Between the sloping sole of a child's jumping boot and the spring arch under it sits a part that passes on the whole landing, 900 N. Take the top of the arch's crown as datum. The arch is 65 mm wide with an outer radius of 152 mm, and must stay free to bend beyond its screws. Two steel barrels of 8 mm pass through at 19 mm ahead and behind. Round them, two bosses of the sole, 21 mm across, end 2.5 mm above the datum. Elsewhere the rounded sole lies about 3 mm above it at 23 mm ahead, 19 mm at 40 mm behind and 25 mm at 69 mm behind. Inside the boot, the floor's outer ribs run lengthwise 22.5 mm to each side of the middle. The part is in view and used outdoors. Yearly need: 40,000.

The part is a stiff wedge in compression, wanted in numbers that pay for a tool, so it is injection moulded in PP-GF30. A solid wedge up to 25 mm deep would sink and cool slowly. It is cored from above instead, with 2.8 mm walls.

Its seat follows the arch's 152 mm radius for about 54 mm, just past the screws, and then lifts clear so that the arch can bend. Over that seat 900 N presses with only 0.3 MPa or so. Behind it the hull runs back under the heel, and ribs across and along carry the heel's load forward. Two of these, 3 mm thick, stand 22.5 mm off the middle, in line with the floor's outer ribs and over the arch's sides.

Solid bosses of 16 mm surround the 8.2 mm holes and take the clamping. The upper edge fits the sole's curve. A skirt on each side reaches 11.5 mm below the crown and covers the joint.

CAD program (CadQuery, mm):

```python
"""Saddle, as it sits in the boot: x points ahead from the middle of the arch, z up from the ground, and the top of the arch's crown is at z = 152."""

from math import cos, hypot, pi, sin
import cadquery as cq

ARCH_R = 152
ARCH_RISE = 72
ARCH_W = 65
SCREW_X = 19
ARCH_HOLE = 8.2
TREAD_T = 8
BAND_Z, ARCH_AXIS = ARCH_RISE + TREAD_T, ARCH_RISE - ARCH_R
LAST = [(118, 149, 121, 185.5, 29, 3.4, 2.3, 0.42), (100, 148.5, 102.5, 197, 39.5, 4, 2.3, 0.4), (78, 148.5, 84, 207, 45.5, 4.6, 2.3, 0.38),
        (52, 150.5, 67, 215, 47.5, 4.8, 2.3, 0.38), (23, 156, 54, 221, 45.5, 4.8, 2.3, 0.4), (-8, 164, 44, 227, 42.5, 4.6, 2.3, 0.42),
        (-40, 172, 38, 233, 40, 4.3, 2.3, 0.45), (-69, 177.5, 35.5, 238, 39.5, 3.9, 2.3, 0.48), (-93, 181, 34.5, 242, 39.5, 3.4, 2.4, 0.5),
        (-109.5, 185, 34.5, 246, 39.5, 3, 2.4, 0.5), (-112.5, 200, 35, 250, 39.5, 2.8, 2.5, 0.5), (-110, 215, 35.5, 255, 39.5, 2.6, 2.5, 0.5),
        (-102.5, 232, 36, 261, 39.5, 2.4, 2.6, 0.5), (-90.5, 252, 37, 270, 39.5, 2.4, 2.6, 0.5), (-80.5, 275, 38, 284, 39.5, 2.4, 2.7, 0.5),
        (-74.5, 300, 38.5, 302, 39.5, 2.4, 2.7, 0.5), (-73, 329, 40, 328, 39.5, 2.4, 2.7, 0.5), (-70.5, 360, 42, 360, 39.5, 2.4, 2.7, 0.5),
        (-66.5, 400, 45, 400, 39.5, 2.4, 2.7, 0.5)]
TOE_X = 136.5
RELIEF = 0.7  # the welt round the sole stands out so far
SOLE_RIB_PITCH = 15
BOSS_Z = 154.5
BOSS_D = 22
SADDLE_TOP = [(-90, 182.5), (-52, 184.5), (-21.5, 179.5), (2.5, 170.5), (23, 158.5), (42, 147)]
SADDLE_HEM = [(-90, 176), (-76, 175), (-58, 171), (-43, 162.5), (-32, 154), (-16, 144.5), (4, 140.5), (20, 143), (29, 149.5), (36, 162)]
SKIRT = [(188, -83, 79), (165, -81, 77.5), (138, -77, 73)]  # plans: z, rear end, width
HULL, HULL_NOSE = [(187, -80, 67), (173, -79, 66), (163, -74, 64), (156, -63, 61), (150, -44, 55)], 35  # its seat ends just past the screws, and leaves the arch free to bend
SADDLE_WALL, SADDLE_RIBS = 2.8, (-60, -42, 0)


def ring(back, front, half, n_back, n_front, mid):
    """Half a section of the boot, from its back round one side to its front."""
    centre, points = back + (front - back) * mid, []
    for k in range(17):
        c, s = cos(k * pi / 16), sin(k * pi / 16)
        end, n = (back, n_back) if c > 0 else (front, n_front)
        r = 0.1 + 0.9 * (abs(c) ** n + abs(s) ** n) ** (-1 / n)
        points.append(centre + (end - centre) * (r * abs(c)) + cq.Vector(0, half * r * s, 0))
    return points


def inset_rows(rows, inset):
    """The rows of a layer so far inside them."""
    out = []
    for a, r, b in zip([rows[0], *rows], rows, [*rows[1:], rows[-1]]):
        back, front = (cq.Vector(b[i + 1] - a[i + 1], 0, a[i] - b[i]) for i in (0, 2))
        flare = hypot(1, 2 * (b[4] - a[4]) / (back.Length + front.Length))
        out.append((cq.Vector(r[0], 0, r[1]) + back.normalized() * inset, cq.Vector(r[2], 0, r[3]) - front.normalized() * inset, r[4] - inset * flare, *r[5:]))
    return out


def skin(rows):
    """A smooth solid over the rows."""
    rings = [ring(*r) for r in rows]
    fine = [rings[0]]
    for a, b, c in zip(rings, rings[1:], rings[2:]):
        fine += [[(p + q) * 0.5 for p, q in zip(a, b)], [(p + q * 6 + r) * 0.125 for p, q, r in zip(a, b, c)]]
    flank = cq.Face.makeSplineApprox(fine + [rings[-1]], tol=0.05, minDeg=3)
    ends = [cq.Face.makeFromWires(cq.Wire.assembleEdges([e, e.mirror("XZ")])) for e in flank.Edges() if e.Center().y > 0.1]
    shell = cq.Shell.makeShell([flank, flank.mirror("XZ"), *ends])
    return cq.Workplane(obj=cq.Solid.makeSolid(shell).fix())


def last(inset=0):
    """The shell's outside with its round toe, or a layer so far inside it."""
    rows = inset_rows(LAST, inset)
    back, front, half, *form = rows[0]
    centre = (back + front) * 0.5
    ahead = cq.Vector(TOE_X - inset - centre.x, 0, 0)
    toe = [(centre + (back - centre) * f + ahead * g, centre + (front - centre) * f + ahead * g, half * f, *form) for f, g in ((0.1, 1), (0.35, 0.96), (0.7, 0.68))]
    return skin(toe + rows)


def side(curve, top=200, half=70):
    """All that lies over a curve in the side view, drawn across the boot."""
    return (
        cq.Workplane("XZ")
        .moveTo(*curve[0])
        .spline(curve[1:], includeCurrent=True)
        .lineTo(curve[-1][0], top)
        .lineTo(curve[0][0], top)
        .close()
        .extrude(half, both=True)
    )


def block(x0, x1, width, z0, z1, draft):
    """A block that narrows from z0 to z1."""
    return cq.Workplane("XY", origin=((x0 + x1) / 2, 0, z0)).rect(x1 - x0, width).extrude(z1 - z0, taper=draft)


def drum(radius, half=60):
    """A cylinder about the axis of the arch."""
    return cq.Workplane("XZ", origin=(0, half, ARCH_AXIS)).circle(radius).extrude(2 * half)


def plans(rows, nose, radius, less):
    """A loft through rounded plans, less a wall."""
    wires = []
    for z, tail, width in rows:
        origin = ((tail + nose) / 2, 0, z + 0.8 * less * (z < 165))
        plan = cq.Workplane("XY", origin=origin).rect(nose - tail - 2 * less, width - 2 * less).val()
        wires.append(plan.fillet2D(radius - less, plan.Vertices()))
    return cq.Workplane(obj=cq.Solid.makeLoft(wires))


def saddle_body(less):
    """The saddle's skirt and the hull under it, seated on the arch, less a wall."""
    hem = [(x, z + 1.2 * less) for x, z in SADDLE_HEM[:-1]] + [SADDLE_HEM[-1]]
    arch = drum(ARCH_R + less).intersect(block(-90, 90, ARCH_W + 1.2 + 20 * less, 50, 90, 1))
    return (
        plans(SKIRT, 75, 30, less)
        .intersect(side(hem))
        .union(plans(HULL, HULL_NOSE, 22, less))
        .cut(arch.translate((0, 0, BAND_Z)))
    )


def make_saddle():
    room = saddle_body(SADDLE_WALL)
    for x in SADDLE_RIBS:
        room = room.cut(block(x - 1.4, x + 1.4, 90, 145, 190, 0.6))
    room = room.cut(block(-90, -SCREW_X - BOSS_D / 2 - 2, 2.8, 145, 190, 0.6))
    for y in (-1.5 * SOLE_RIB_PITCH, 1.5 * SOLE_RIB_PITCH):  # under the footboard's outer ribs, over the thick rails of the arch
        room = room.cut(block(-90, 50, 3, 145, 190, 0.6).translate((0, y, 0)))
    for x in (-SCREW_X, SCREW_X):
        room = room.cut(cq.Workplane(obj=cq.Solid.makeCone(8.5, 8, 8, cq.Vector(x, 0, BOSS_Z - 8))))

    screws = (
        cq.Workplane("XY", origin=(0, 0, BOSS_Z - 10))
        .pushPoints([(-SCREW_X, 0), (SCREW_X, 0)])
        .circle(ARCH_HOLE / 2)
        .extrude(20)
    )
    return saddle_body(0).cut(side(SADDLE_TOP)).cut(room).cut(last(-RELIEF)).cut(screws)


result = make_saddle()
```
